A drone's battery hangs on a plate that slides aft to come off, 8 mm to where it drops from its studs and 10 mm to the end of its travel; this hand lever blocks that slide and swings 75 degrees to free it. It turns under the belly on a 5.9 mm post. From the post's axis, the plate's rear edge is 18 mm ahead and its left corner 6 mm to the left. A 3 mm stop pin carried by the lever runs in a belly slot of 9 mm radius, from 84 degrees (shut) to 159 degrees (open), counted from the aircraft's right toward its nose. A sprung 3 mm ball presses down 10.5 mm from the axis at -60 degrees and should hold both ends. The lever has 4.8 mm of height, between the post's head and two disc springs under the belly; these are 12.5 mm across, 0.6 mm high each as fitted, and press it down with 120 N. The pack pushes aft with up to 17 N and must never open it. 500 a year.

The push itself should keep the lever shut. The nose therefore lies 6 degrees past dead centre: its round end, 7 mm wide, stands 0.1 mm behind the plate and 1.5 mm to the right of the axis. A push of 17 N then turns it against its stop with about 26 N mm.

It is a flat profile, 4.8 mm thick, milled lying from 7075-T6, which is strong enough to grip the pressed-in stop pin. The steel ball will mark it: at up to 12 N it presses with about 1,500 N/mm² at its middle, and the alloy starts to yield there at about 800. The track is at first only some thousandths of a millimetre deep, against the 0.6 mm that the ball drops into its holes. The 6 mm pivot bore and the 2.98 mm hole, a press fit for the pin, are reamed in a jig.

Two 2.4 mm holes, 75 degrees apart on the ball's radius, let it drop in when shut and when open. The finger hook reaches out to the left of the battery plate, where a hand finds it, and has several times the ball's leverage. Opened, the right-hand edge lies across the aircraft and leaves the plate's 10 mm slide free by about 0.7 mm.

The part in FreeCAD (millimetres):

```python
"""Latch. Its nose stands behind the battery plate, whose push turns it against its stop; the detent's ball rides on its tail."""

from math import cos, hypot, radians, sin

import FreeCAD as App
import Part
from FreeCAD import Vector

BELLY = 62
BATTERY_Z = 56
BATTERY_ENDS = (-82, 63)
DISC_FITTED = 0.6
LATCH_AT = (-14, -100)
LATCH_SWING = 75
LATCH_NECK = 6
LATCH_PLAY = 0.1
LATCH_PIN = 9
LATCH_PIN_D = 3
PIN_FIT = 0.02
LATCH_T = BELLY - 2 * DISC_FITTED - BATTERY_Z
LATCH_NOSE_W, LATCH_OVER = 7, 6  # shut, the nose lies 6 degrees past dead centre
LATCH_SHUT = 90 - LATCH_OVER
LATCH_REACH = (BATTERY_ENDS[0] - LATCH_AT[1] - LATCH_PLAY - LATCH_NOSE_W / 2) / cos(radians(LATCH_OVER))
LATCH_PLAN = [(0, 3.2), (-17.5, 20.7), (-17.5, 30.5, 2), (-22.5, 35.5, 2), (-31.5, 26.5), (-28.3, 23.3), (-22, 29.5), (-22, 18.8, 3),
              (-7, 3.8), (-13, -8.5, 4), (0, -15.5, 12), (10.5, -10.5, 4), (3.5, 11, 0.5)]
DETENT_R = 10.5
DETENT_ANGLE = -60
DETENT_HOLE = 2.4


def outline(points, height, radius=0):
    """A plate through points (x, y) or (x, y, corner radius); radius rounds the corners that name none."""
    corners = [Vector(p[0], p[1], 0) for p in points]
    plate = Part.Face(Part.makePolygon(corners + corners[:1])).extrude(Vector(0, 0, height))
    for x, y, *own in points:
        r = own[0] if own else radius
        if r:
            middle = Vector(x, y, height / 2)
            plate = plate.makeFillet(r, [e for e in plate.Edges if e.CenterOfMass.distanceToPoint(middle) < 0.01])
    return plate


def polar(r, angle):
    return Vector(r * cos(radians(angle)), r * sin(radians(angle)), 0)


def strip(a, b, width, height):
    """A band with round ends from a to b."""
    way = (b - a) * (width / 2 / (b - a).Length)
    side = Vector(-way.y, way.x, 0)
    wire = Part.Wire([
        Part.LineSegment(a - side, b - side).toShape(),
        Part.Arc(b - side, b + way, b + side).toShape(),
        Part.LineSegment(b + side, a + side).toShape(),
        Part.Arc(a + side, a - way, a - side).toShape(),
    ])
    return Part.Face(wire).extrude(Vector(0, 0, height))


def inside_corners(shape):
    """The upright edges where the nose's sides meet the rest of the latch."""
    edges = []
    for edge in shape.Edges:
        c = edge.CenterOfMass
        across = c.x * sin(radians(LATCH_SHUT)) - c.y * cos(radians(LATCH_SHUT))
        upright = edge.BoundBox.ZLength > LATCH_T / 2
        if upright and abs(abs(across) - LATCH_NOSE_W / 2) < 0.01 and hypot(c.x, c.y) < LATCH_REACH:
            edges.append(edge)
    return edges


DETENT_HOLES = [polar(DETENT_R, DETENT_ANGLE - turn) for turn in (0, LATCH_SWING)]

latch = outline(LATCH_PLAN, LATCH_T, 1.6)
latch = latch.fuse(strip(Vector(0, 0, 0), polar(LATCH_REACH, LATCH_SHUT), LATCH_NOSE_W, LATCH_T)).removeSplitter()
latch = latch.makeFillet(1.6, inside_corners(latch))

holes = [Part.makeCylinder(LATCH_NECK / 2, LATCH_T)]
holes.append(Part.makeCylinder((LATCH_PIN_D - PIN_FIT) / 2, LATCH_T, polar(LATCH_PIN, LATCH_SHUT)))
holes += [Part.makeCylinder(DETENT_HOLE / 2, LATCH_T, p) for p in DETENT_HOLES]
for hole in holes:
    latch = latch.cut(hole)

result = latch
Part.show(result)
```
